Please design the arm that carries a tank door's cover from its hinge. Datum is the hinge axis; "out" is toward the cover, along the flange.

- Hinge: a tube 22 mm in diameter, to which the arm is welded.
- Far end: a turned journal, 18 mm in diameter at its back end, with a spigot 9.95 mm in diameter and 12 mm long. It starts 202 mm out and 23.3 mm below the axis, and points straight out.
- Flange edge: 14 mm out, 33 mm below. The arm dips 46 degrees past it into the tank and swings outward by 150.
- Clamp handles sweep overhead from 129 mm outward; stay less than 60 mm above the axis there.

It carries 110 N up to 284 mm out. The bender takes only plain round bar. Wet area, 2,000 a year.

Dipped by 46 degrees, a straight bar would pass 9 mm from the flange's edge, and an 18 mm bar has a radius of 9. So the arm climbs over the edge instead. It leaves the hinge at 52 degrees, crests 74 mm above the axis at its centre line, and falls at the same angle to the journal's level. The crest lies about 72 mm out, before the handles' sweep begins.

The material is 18 mm 304 bar, the same size as the journal's back end. Bending stress at the hinge is at most 110 N x 284 mm / 573 mm³ = 55 MPa.

Both bends suit a simple bender: 30 mm radius at the crest, 1.7 times the bar, and 60 mm at the foot. One end is coped to the 22 mm tube. The other is cut square and drilled 10 mm, 13 mm deep, so the spigot lines the journal up for welding.

The part in CadQuery (millimetres):

```python
"""Arm."""

from math import cos, radians, sin, tan
import cadquery as cq

PLATE = 4.76
COLLAR_H = 133
STEP_H = 25
DISH_H = 24
SEAL_UPPER = 5
BEAD_R = 8
SQUEEZE = 1.5
FLARE_H = 7.5
HINGE_X, HINGE_H = -234, 33
TUBE_D = 22
ARM_D = 18
ARM_SLOPE = 52
HUMP_H = 74
HUMP_R = 30
KNEE_R = 60
FLOAT = 4  # gap between the journal's shoulder and the block that slides on the journal and carries the cover, so that the cover centres itself whatever the bends and welds stray
SHOULDER_L = 8
SOCKET_D = 10
SOCKET_L = 13
BLOCK_W = 40
BLOCK_H = 35
RIM_Z = COLLAR_H - PLATE - (SEAL_UPPER + BEAD_R - SQUEEZE)
STUD_Z = RIM_Z + STEP_H - DISH_H
JOURNAL_Z = STUD_Z + FLARE_H + BLOCK_H / 2
HINGE_Z = COLLAR_H + HINGE_H
ARM_REACH, ARM_DROP = -HINGE_X - BLOCK_W / 2 - FLOAT - SHOULDER_L, HINGE_Z - JOURNAL_Z


def arm_corners():
    """The corners of the arm's centre line, from the hinge axis to the journal."""
    slope = radians(ARM_SLOPE)
    apex = HUMP_H + HUMP_R * (1 / cos(slope) - 1)
    return [(0, 0), (apex / tan(slope), apex), ((2 * apex + ARM_DROP) / tan(slope), -ARM_DROP), (ARM_REACH, -ARM_DROP)]


slope = radians(ARM_SLOPE)
start, hump, knee, end = arm_corners()
hump_dx = HUMP_R * sin(slope)
hump_y = HUMP_H - HUMP_R * (1 - cos(slope))
knee_t = KNEE_R * tan(slope / 2)  # from the knee's corner to the ends of its bend

path = (
    cq.Workplane("XY")
    .moveTo(*start)
    .lineTo(hump[0] - hump_dx, hump_y)
    .tangentArcPoint((hump[0] + hump_dx, hump_y), relative=False)
    .lineTo(knee[0] - knee_t * cos(slope), knee[1] + knee_t * sin(slope))
    .tangentArcPoint((knee[0] + knee_t, knee[1]), relative=False)
    .lineTo(*end)
)

arm = (
    cq.Workplane(cq.Plane(origin=(0, 0, 0), xDir=(0, 0, 1), normal=(cos(slope), sin(slope), 0)))
    .circle(ARM_D / 2)
    .sweep(path)
)
arm = arm.cut(cq.Workplane("XY").circle(TUBE_D / 2).extrude(ARM_D, both=True))  # coped to the hinge tube
arm = arm.cut(
    cq.Workplane("YZ", origin=(ARM_REACH, -ARM_DROP, 0)).circle(SOCKET_D / 2).extrude(-SOCKET_L)
)

result = arm
```
